Design the intermediate shaft of a robot's roll drive, 1,500 a year, running in grease and reversing constantly with up to 13.2 N·m. From one end, ball bearings of 8 × 22 × 7 mm sit at 0 to 7 and 67 to 74 mm, and a bought hypoid wheel with a 12 mm bore and a 4 mm keyway sits at 26 to 36 mm. The shaft drives an 85-tooth, module 1 gear at 5 to 1, on a parallel axis 51 mm away; that gear spans 38 to 52 mm, a spring-loaded second ring with the same teeth spans 58 to 63 mm, and the spring between them reaches 41 mm from the gear's axis and turns the second ring against the shaft's other tooth flanks with 16 N·m. The mesh has 0.16 mm of play. The shaft enters the gears endwise, its 74 mm end first; until then a stop holds the second ring's teeth 0.34 mm out of line with the gear's.

A ratio of 5 to 85 teeth gives 17 teeth, and module 1 then fits the 51 mm centres. The tip diameter is only 19 mm, so I cut the teeth into the shaft itself. It is turned and hobbed from 16MnCr5, then case-hardened for wear, with bearing journals and wheel seat ground.

The teeth run from 39 to 52 and from 58 to 65 mm. Between them the shaft drops to 14 mm, just under the 14.5 mm root. That clears the spring by 3 mm, where full teeth would leave under 0.5 mm, and lets the hob pass from one set of teeth to the other.

Square tooth ends would catch the second ring by 0.34 - 0.16 = 0.18 mm as the shaft enters, and by the full 0.34 mm if the shaft lies against the gear's other flanks. So the ends at 65 mm are pointed, to turn the ring back: about 0.4 mm off each flank over the last 1 mm, which lies beyond the ring. They are milled before hardening.

The wheel slides on over a 10.5 mm step, is pressed onto its seat, 0.03 mm over the 12 mm bore, and stops at a 14 mm shoulder. The keyseat there is weakest. The torque puts 13,200 / 8.5 = 1,550 N on the teeth; the spring adds 16,000 / 42.5 = 380 N at the gear, and the second ring pushes back with as much. With the radial forces of 20° teeth, the near bearing takes about 720 N; 31.5 mm away that bends the shaft with about 172 MPa. The wheel's force and torque come on top: to be tested.

CAD program (FreeCAD, mm):

```python
"""Roll pinion. The ends of its teeth at 65 mm are pointed, to turn the spring-loaded ring back as they enter"""

import math
import FreeCAD as App
import Part
from FreeCAD import Vector

LEAD_IN = 0.5
FIRM = 0.03
FORE = Vector(1, 0, 0)
UP = Vector(0, 0, 1)


def polar(r, angle):
    return Vector(r * math.cos(math.radians(angle)), r * math.sin(math.radians(angle)), 0)


MODULE = 1
BACKLASH = 0.08
ROLL_FACE = 14
SCISSOR_GAP = 0.05
ROLL_TEETH = (17, 85)
ROLL_SCISSOR_WIRE = 5.9
HYPOID_WHEEL = (12, 40, 10)
HYPOID_PINION = 8
WHEEL_KEY = 4
WHEEL_KEYSEAT = 3.5
PINION_BEARING = (8, 22, 7)
MOTOR_4_X = 100
PINION_X = 78


def gear_tip(teeth):
    return MODULE * (teeth + 2)


def from_x(start, *steps):
    """Steps of (diameter, the x at which it ends), for a piece that begins at `start`."""
    return [(d, x - start) for d, x in steps]


ROLL_HUB_X = 116
ROLL_CARRIER_X = 145
ROLL_SPRING_X = ROLL_HUB_X + ROLL_FACE + SCISSOR_GAP
ROLL_WHEEL_X = ROLL_SPRING_X + ROLL_SCISSOR_WIRE + SCISSOR_GAP
HYPOID_X = MOTOR_4_X + HYPOID_PINION / 2
ROLL_PINION = from_x(PINION_X, (PINION_BEARING[0], PINION_X + PINION_BEARING[2]), (10.5, HYPOID_X), (HYPOID_WHEEL[0] + FIRM, HYPOID_X + HYPOID_WHEEL[2]), (14, ROLL_HUB_X + 1),
                     (gear_tip(ROLL_TEETH[0]), ROLL_HUB_X + ROLL_FACE), (14, ROLL_WHEEL_X), (gear_tip(ROLL_TEETH[0]), ROLL_CARRIER_X - 2), (11, ROLL_CARRIER_X),
                     (PINION_BEARING[0], ROLL_CARRIER_X + PINION_BEARING[2]))  # its neck clears the C-spring
WHEEL_KEY_AT, WHEEL_KEY_LENGTH = HYPOID_X + HYPOID_WHEEL[2] / 2 - PINION_X, 8


def outline(points):
    """A closed wire through points."""
    return Part.makePolygon(points + points[:1])


def stepped(steps):
    """Corners (radius, height) along one side of a turned piece, with a lead-in on every outside corner."""
    corners, start = [], 0
    radii = [d / 2 for d, _ in steps]
    for k, (d, end) in enumerate(steps):
        r, before, after = d / 2, radii[k - 1] if k else None, radii[k + 1] if k + 1 < len(steps) else None
        wide = end - start > 1.6
        corners += [(r - LEAD_IN, start), (r, start + LEAD_IN)] if wide and (before is None or r - before > LEAD_IN) else [(r, start)]
        corners += [(r, end - LEAD_IN), (r - LEAD_IN, end)] if wide and (after is None or r - after > LEAD_IN) else [(r, end)]
        start = end
    return corners


def half_section(steps):
    """The section on the -x side, where a gap between two teeth takes the seam."""
    corners = stepped(steps) + [(0, steps[-1][1]), (0, 0)]
    return Part.Face(outline([Vector(-r, 0, z) for r, z in corners]))


def involute_teeth(teeth):
    """The outline of a spur gear of 20 degrees, with a tooth on +x."""
    pitch, alpha = MODULE * teeth / 2, math.radians(20)
    base, root, tip = pitch * math.cos(alpha), pitch - 1.25 * MODULE, pitch + MODULE + 0.1
    foot = max(base, root)

    def half(r):
        a = math.acos(min(base / r, 1))
        return math.degrees((math.pi * MODULE / 2 - BACKLASH) / (2 * pitch) + math.tan(alpha) - alpha - math.tan(a) + a)

    edges = []
    for k in range(teeth):
        angle = 360 * k / teeth
        rising = [polar(r, angle - half(r)) for r in (foot, (foot + tip) / 2, tip)]
        falling = [polar(r, angle + half(r)) for r in (tip, (foot + tip) / 2, foot)]
        root_in, root_out = polar(root, angle - half(foot)), polar(root, angle + half(foot))
        if foot > root:
            edges.append(Part.LineSegment(root_in, rising[0]).toShape())
        edges.append(Part.Arc(*rising).toShape())
        edges.append(Part.LineSegment(rising[-1], falling[0]).toShape())
        edges.append(Part.Arc(*falling).toShape())
        if foot > root:
            edges.append(Part.LineSegment(falling[-1], root_out).toShape())
        edges.append(Part.LineSegment(root_out, polar(root, angle + 360 / teeth - half(foot))).toShape())
    return Part.Face(Part.Wire(edges))


def tooth_gaps(teeth, z, length):
    gear = involute_teeth(teeth).extrude(UP * length).translated(UP * z)
    return Part.makeCylinder(gear_tip(teeth), length, UP * z).cut(gear)


def keyseat(z, length, width, floor):
    """The floor of a round-ended keyseat on the +x side of a shaft."""
    r = width / 2
    low, high = z - length / 2 + r, z + length / 2 - r
    return Part.Face(Part.Wire([
        Part.LineSegment(Vector(floor, r, low), Vector(floor, r, high)).toShape(),
        Part.Arc(Vector(floor, r, high), Vector(floor, 0, high + r), Vector(floor, -r, high)).toShape(),
        Part.LineSegment(Vector(floor, -r, high), Vector(floor, -r, low)).toShape(),
        Part.Arc(Vector(floor, -r, low), Vector(floor, 0, low - r), Vector(floor, r, low)).toShape(),
    ]))


start, end = ROLL_PINION[3][1], ROLL_PINION[6][1]
# Widens a gap between two teeth toward their end: about 0.4 off each flank there, running out over 1 mm
wedge = Part.makeLoft([outline([Vector(x, y, end + rise) for x, y in ((7.3, -near), (10, -far), (10, far), (7.3, near))])
                       for rise, near, far in ((-1.5, 0.1, 1.3), (0.5, 1, 2.2))], True, True)

pinion = half_section(ROLL_PINION).revolve(Vector(0, 0, 0), UP, 360)
pinion = pinion.cut(tooth_gaps(ROLL_TEETH[0], start, end - start))
pinion = pinion.cut([wedge.rotated(Vector(0, 0, 0), UP, 360 * (k + 0.5) / ROLL_TEETH[0]) for k in range(ROLL_TEETH[0])])  # points the teeth
pinion = pinion.cut(keyseat(WHEEL_KEY_AT, WHEEL_KEY_LENGTH, WHEEL_KEY, WHEEL_KEYSEAT).extrude(FORE * WHEEL_KEY))

result = pinion
Part.show(result)
```
